- Closes the gearbox of a robot's sweeping side brush and supports its output shaft.
- Datum: output axis; z = 0 on the motor's face, gears toward +z. All axes lie on y = 0.
- Gear case: rim at z 12, inside radii 18.8, 15.2, 15.2 and 11.7 round x 0, 22.4, 40.1 and 57.8.
- Nylon output shaft, 10 diameter, passes out; its shoulder is at z 16.7. 160 rpm, up to 12 N sideways in a jam.
- Steel pins, 2 diameter: at x 22.4 up to z 17.9, with its gear ending at z 16.3; at x 40.1 up to z 16.8, gear ending at z 10.9. Pins and gears must stay in place endwise.
- Screws of 2.2 at (22, ±21.6) and (74, 0).
- The robot's floor is at z 21.8. Hair and grit outside.
- One per robot, 100,000 a year.

The shaft can run straight in the cover if the plastics suit each other. Acetal against nylon slides well dry, and the jam load is only 12 / (10 x 1.4) = 0.9 MPa on the 1.4 mm of hole that its chamfer leaves. So the cover is moulded in acetal with a 10.2 mm hole, and needs no second bush.

Its ceiling is at z 17, 0.3 mm over the shaft's shoulder, and 1.8 mm thick. The top at z 18.8 stays 3 mm off the robot's floor. The walls carry on the case's outline at about 1.65 mm.

Two 5 mm posts reach down to 0.2 mm above each gear, so the gears cannot climb their pins. Blind holes of 2.06 mm in the posts support the pin ends and leave 0.1 mm beyond them; the pins are shut in without clips. Three flat ears, 2 mm thick with 2.5 mm holes, take the screws. The mouth of the shaft hole is chamfered inside, to find the shaft when the cover goes on.

CAD program (build123d, mm):

```python
"""Side cover."""

import math
from build123d import *

WALL = 2.0
THIN = 1.8
DRAFT = 0.6
FULL_DRAFT = 1.2
PLAY = 0.2
LEAD_IN = 0.4
SMALL, LARGE = 2.2, 2.9  # thread-forming screws
BOSS = {SMALL: 5.2, LARGE: 6.4}
CLEAR = {SMALL: 2.5, LARGE: 3.2}
FINE = 0.6
COARSE = 0.8
PINION = 12
GEAR, OUTPUT_GEAR, IDLER, ROLLER_GEAR = 47, 44, 34, 27
PIN_D = 2
JOURNAL_D = 10
CASE_WALL = 1.9
FIRST_Z = 2.5
SECOND_Z = 6.7
OUTPUT_WIDTH = 4.7
FIRST_LENGTH = 8.4
SECOND_LENGTH = 9.6
LONG_BOX = dict(split=12, ceiling=17, teeth=11.3, pin=16, pins_at=(1.9, 0.8))  # three stages: wheels and side brush
SHORT_BOX = dict(split=9, ceiling=12.8, teeth=7.1, pin=14, pins_at=(0.8, 0.8))  # main brush
FINE_SPAN = FINE * (PINION + GEAR) / 2
ARM_ANGLE = 162
WHEEL_EARS = [(-14.4, 27.4), (-27.6, -13.8), (23.5, 0)]
BRUSH_EARS = [(17, -24.3), (-39, -13.6), (-34.4, -44.3)]
SIDE_EARS = [(22, 21.6), (22, -21.6), (74, 0)]


def polar(r, angle, at=(0, 0)):
    return at[0] + r * math.cos(math.radians(angle)), at[1] + r * math.sin(math.radians(angle))


def lean(height, draft=DRAFT):
    """How far a drafted wall moves over this height."""
    return height * math.tan(math.radians(draft))


def disc(d, at=(0, 0), bore=0):
    with BuildSketch(mode=Mode.PRIVATE) as sketch:
        with Locations(tuple(at)):
            Circle(d / 2)
            if bore:
                Circle(bore / 2, mode=Mode.SUBTRACT)
    return sketch.face()


def discs(d, points, bore=0):
    return [disc(d, at, bore) for at in points]


def around(circles):
    """The outline that a band takes round circles (x, y, r)."""
    furthest = lambda a: max(circles, key=lambda c: c[0] * math.cos(a) + c[1] * math.sin(a) + c[2])
    touched = [furthest(math.radians(k + 0.3)) for k in range(360)]
    chain = [c for k, c in enumerate(touched) if c != touched[k - 1]]
    pairs = list(zip(chain, chain[1:] + chain[:1]))
    normals = [math.degrees(math.atan2(b[1] - a[1], b[0] - a[0]) - math.acos((a[2] - b[2]) / math.dist(a[:2], b[:2]))) for a, b in pairs]
    edges = []
    for k, (a, b) in enumerate(pairs):
        start, end = normals[k - 1], normals[k]
        edges.append(Edge.make_three_point_arc(*(polar(a[2], t, a) for t in (start, start + (end - start) % 360 / 2, end))))
        edges.append(Edge.make_line(polar(a[2], end, a), polar(b[2], end, b)))
    return Face(Wire(edges))


def slot(a, b, width):
    return around([(*a, width / 2), (*b, width / 2)])


def prism(face, start, end, draft=DRAFT, plane=Plane.XY):
    """The face drawn along the plane's normal from start to end, narrowing by the draft on its way."""
    solid = Solid.extrude(face.moved(Pos(0, 0, start)), (0, 0, end - start))
    if draft:
        walls = [f for f in solid.faces() if abs(f.normal_at().Z) < 0.01]
        solid = solid.draft(walls, Plane((0, 0, start), z_dir=(0, 0, end - start)), draft)
    return solid.moved(plane.location)


def pad(faces, start, end, draft=DRAFT, plane=Plane.XY, mode=Mode.ADD):
    """Extrudes sketches from their root, with draft."""
    add([prism(f, start, end, draft, plane) for f in (faces if isinstance(faces, list) else [faces])], mode=mode)


def pocket(faces, mouth, bottom, draft=DRAFT, plane=Plane.XY):
    pad(faces, mouth, bottom, draft, plane, Mode.SUBTRACT)


def plate(faces, start, end, plane=Plane.XY):
    pad(faces, start, end, 0, plane)


def pierce(faces, start, end, plane=Plane.XY):
    pocket(faces, start, end, 0, plane)


def lead_ins(d, points, z, into):
    """Chamfers the mouths of holes; into: 1 if they run up from z, -1 if down."""
    add([Solid.make_cone(d / 2 + LEAD_IN, d / 2 - 0.1, LEAD_IN + 0.1, Plane((*at, z), z_dir=(0, 0, into))) for at in points], mode=Mode.SUBTRACT)


def meshed(at, phase, count, other_at, other_count):
    """The angle at which a gear's teeth fall into the gaps of its neighbour."""
    line = math.degrees(math.atan2(other_at[1] - at[1], other_at[0] - at[0]))
    return (line + 180 - (0.5 - (line - phase) * count / 360) * 360 / other_count) % (360 / other_count)


def long_train(angle):
    """Axes and angles of second gear, first gear and motor, in a line from the output."""
    second = polar(COARSE * (PINION + OUTPUT_GEAR) / 2, angle)
    first = polar(FINE_SPAN, angle, second)
    motor = polar(FINE_SPAN, angle, first)
    second_phase = meshed((0, 0), 0, OUTPUT_GEAR, second, PINION)
    first_phase = meshed(second, second_phase, GEAR, first, PINION)
    return [(*second, second_phase), (*first, first_phase), (*motor, meshed(first, first_phase, GEAR, motor, PINION))]


def brush_train():
    """Idler, second gear and motor, folded over the roller."""
    idler = polar(COARSE * (ROLLER_GEAR + IDLER) / 2, -95)
    second = polar(COARSE * (IDLER + PINION) / 2, -135, idler)
    motor = polar(FINE_SPAN, 138, second)
    idler_phase = meshed((0, 0), 0, ROLLER_GEAR, idler, IDLER)
    second_phase = meshed(idler, idler_phase, IDLER, second, PINION)
    return [(*idler, idler_phase), (*second, second_phase), (*motor, meshed(second, second_phase, GEAR, motor, PINION))]


TRAINS = {"wheel": long_train(ARM_ANGLE), "side": long_train(0), "brush": brush_train()}
BOXES = {  # sizes, inside radius round each axis, screw ears, where the two gears on pins begin and end
    "wheel": (LONG_BOX, (18.8, 15.2, 15.2, 11.7), WHEEL_EARS, [(SECOND_Z, SECOND_Z + SECOND_LENGTH), (FIRST_Z, FIRST_Z + FIRST_LENGTH)]),
    "side": (LONG_BOX, (18.8, 15.2, 15.2, 11.7), SIDE_EARS, [(SECOND_Z, SECOND_Z + SECOND_LENGTH), (FIRST_Z, FIRST_Z + FIRST_LENGTH)]),
    "brush": (SHORT_BOX, (12.2, 14.8, 15.2, 11.7), BRUSH_EARS, [(SHORT_BOX["teeth"], SHORT_BOX["teeth"] + OUTPUT_WIDTH), (FIRST_Z, FIRST_Z + SECOND_LENGTH)])}


def box_plan(kind, more=0):
    return around([(*at[:2], r + more) for at, r in zip([(0, 0), *TRAINS[kind]], BOXES[kind][1])])


def ear_plans(kind, ears, width):
    nearest = lambda at: min([(0, 0), *[a[:2] for a in TRAINS[kind]]], key=lambda a: math.dist(a, at))
    return [slot(at, nearest(at), width) for at in ears]


def gear_cover(kind):
    box, _, ears, stacks = BOXES[kind]
    pins, top = [at[:2] for at in TRAINS[kind][:2]], box["ceiling"] + THIN
    pad(box_plan(kind, CASE_WALL - lean(box["split"], FULL_DRAFT)), box["split"], top, FULL_DRAFT)
    plate(ear_plans(kind, ears, BOSS[SMALL]), box["split"], box["split"] + WALL)
    pocket(box_plan(kind), box["split"], box["ceiling"], FULL_DRAFT)
    for at, (_, end), foot in zip(pins, stacks, box["pins_at"]):  # the pins are shut in between two blind holes
        tip = foot + box["pin"] + 0.1
        pad(disc(5, at), box["ceiling"], end + PLAY, 2)
        if tip > top:
            pad(disc(5, at), top, tip + 0.8, 10)
        pierce(disc(PIN_D + 0.06, at), end + PLAY, tip)
    pierce([disc(JOURNAL_D + PLAY), *discs(CLEAR[SMALL], ears)], box["split"] - 2, top)
    lead_ins(JOURNAL_D + PLAY, [(0, 0)], box["ceiling"], 1)


with BuildPart() as part:
    gear_cover("side")

result = part.part
```
